This plate closes the brake side of a rope winder on a self-climbing work platform and holds a sheave bearing, 68 mm across and 15 wide, loaded with 4.5 kN. From the sheave's axis, outward and up, it takes a brake held by four M6 screws on a 140 mm circle at 45 degrees; four M6 case screws at (98, 0), (-45, 125), (0, -98) and (-124, 100); and two M10 hanger bolts at (-122, -85) and (-122, -40), which share 7 kN of rope pull at x = -80 with a second plate. Behind it lies a 20 mm gap, where a 7 mm rope runs centrally and its slack tail passes beside it at (-84, 52); there is room for 150 mm inward, 113 outward, 125 down and 160 up, and 20 are needed a year.

The winder hangs on the ropes with the crew, so the plate is aluminium. Its thickness is the bearing's width, 15 mm, which gives the outer ring its full seat at 4.4 MPa.

The rope pulls 42 mm beside the hanger bolts, which are 45 mm apart. That makes 7.4 kN a bolt, half of it on this plate: 25 MPa in the hole.

Two ropes side by side need 10.5 mm from the middle plane, and the gap offers 10. A round recess, 50 mm across and 2 deep, lets the tail pass.

The outline, 248 x 264 mm with one corner cut off, is laser-cut. The bearing seat and recess are machined afterwards. The brake's screws get threads; the case screws pass through 6.6 mm holes.

The part in build123d (millimetres):

```python
"""Brake plate."""

import math
from functools import cache
from build123d import *

CASE_HALF = 108
CASE_TOP = 156
CASE_T = 15
CASE_SCREWS, CASE_BOLTS = [(98, 0), (-45, 125), (0, -98), (-124, 100)], [(-122, -85), (-122, -40)]  # from the sheave's axis
PINCH_AT = (55, 90)
GEAR_PCD = 140
CLEAR = {3: 3.4, 4: 4.5, 5: 5.5, 6: 6.6, 8: 9, 10: 11, 12: 13.5, 16: 17.5, 20: 22}


def polar(radius, angle, centre=(0, 0)):
    return centre[0] + radius * math.cos(math.radians(angle)), centre[1] + radius * math.sin(math.radians(angle))


def circle(diameter, angles):
    return [polar(diameter / 2, a) for a in angles]


def outline(*corners, on=Plane.XY):
    """A face through corners (x, y) or (x, y, radius)."""
    with BuildSketch(on) as sketch:
        Polygon(*[c[:2] for c in corners], align=None)
        for x, y, radius in (c for c in corners if len(c) > 2):
            fillet(sketch.vertices().sort_by_distance((x, y, 0))[0], radius)
    return sketch.sketch


def disc(diameter, at=((0, 0),), on=Plane.XY, bore=0):
    with BuildSketch(on) as sketch:
        with Locations(*at):
            Circle(diameter / 2)
            if bore:
                Circle(bore / 2, mode=Mode.SUBTRACT)
    return sketch.sketch


def cut(sketch, depth=None):
    """Through everything, or so deep under the sketch."""
    extrude(sketch, -depth if depth else 6000, both=not depth, mode=Mode.SUBTRACT)


def holes(diameter, at=((0, 0),), on=Plane.XY, depth=None):
    cut(disc(diameter, at, on), depth)


def top(z):
    return Plane.XY.offset(z)


CROSSING = (-84, 52)
CROSSING_RECESS = (50, 2)
GEAR_SCREWS = circle(GEAR_PCD, range(45, 360, 90))
BEARING_D = 68


def case_outline():
    """One corner is cut square to the first angle of PINCH_AT, where a screw in the gap's edge presses a roller onto the rope."""
    (cos, sin), back = polar(1, PINCH_AT[0]), -CASE_HALF - 32
    return outline((back, -CASE_HALF, 30), (CASE_HALF, -CASE_HALF, 30), (CASE_HALF, (CASE_TOP - CASE_HALF * cos) / sin, 30), (CASE_TOP * (1 - sin) / cos, CASE_TOP, 30), (back, CASE_TOP, 30))


def case_plate(screw):
    extrude(case_outline(), CASE_T)
    holes(BEARING_D)
    holes(6, GEAR_SCREWS)
    holes(screw, CASE_SCREWS)
    holes(CLEAR[10], CASE_BOLTS)


@cache
def make_brake_plate():
    with BuildPart() as part:
        case_plate(CLEAR[6])
        holes(CROSSING_RECESS[0], [CROSSING], top(CASE_T), CROSSING_RECESS[1])
    return part.part


result = make_brake_plate()
```
